Two of these on each robot pick up charging current from the dock: 29.4 V, 5 A, several times a day. 800 robots are built a year, so 1,600 strips.

Measure from the strip's middle. It lies against an insulating wall 4 mm thick, which has 4.5 mm holes 50 mm to each side. The charging lead comes through the wall 25 mm to one side of the middle, on a metal spacer 6 mm long that must touch the strip itself. In front, the robot's cover has a slot 134 x 14 mm with round ends. The cover's outer face is about 9 mm ahead of the wall.

A sprung contact presses on the strip's face and slides a little. The robot may park up to 50 mm off to either side. Nothing may stand out of the face, and it must not tarnish.

The strip needs good conduction, a hard-wearing face and threads of its own, since screw heads in front would catch the dock's contact. Brass C260, laser cut, tumbled and nickel plated, gives all three.

It is 130 x 12 mm with round ends, so the slot clears it by 1 mm above and below and by 2 mm at the ends. Its straight part reaches 59 mm to each side, which covers the parking error of 50 mm.

At 4 mm thick it takes nearly six turns of M4. Two threads at ±50 mm hold it from behind, and one at 25 mm clamps the lead through its spacer, metal on metal. The lead's 10 mm screw ends just under the face, by the thickness of the lead's eyelet. The two 8 mm screws would end flush, but they may be up to 0.3 mm too long and catch the contact. So each takes a 0.8 mm washer under its head, which leaves it about 0.5 mm or more under the face and still some four turns deep. The section of 48 mm² carries 5 A at 0.1 A/mm², so it stays cool.

The part in OpenSCAD (millimetres):

```openscad
// Contact strip.

$fn = 96;

contact_l = 130;
contact_h = 12;
contact_t = 4;
contact_screw = 50;
terminal_y = -25;

eps = 0.01;

strip_taps = [[-contact_screw, 0], [terminal_y, 0], [contact_screw, 0]];

// Holes of one diameter at their places.
module circles(d, places) {
    for (p = places)
        translate(p)
            circle(d = d);
}

module slot_overall(l, h) {
    hull()
        for (x = [-1, 1] * (l - h) / 2)
            translate([x, 0])
                circle(d = h);
}

difference() {
    linear_extrude(contact_t)
        slot_overall(contact_l, contact_h);
    translate([0, 0, -eps])
        linear_extrude(contact_t + 2 * eps)
            circles(4, strip_taps);
}
```
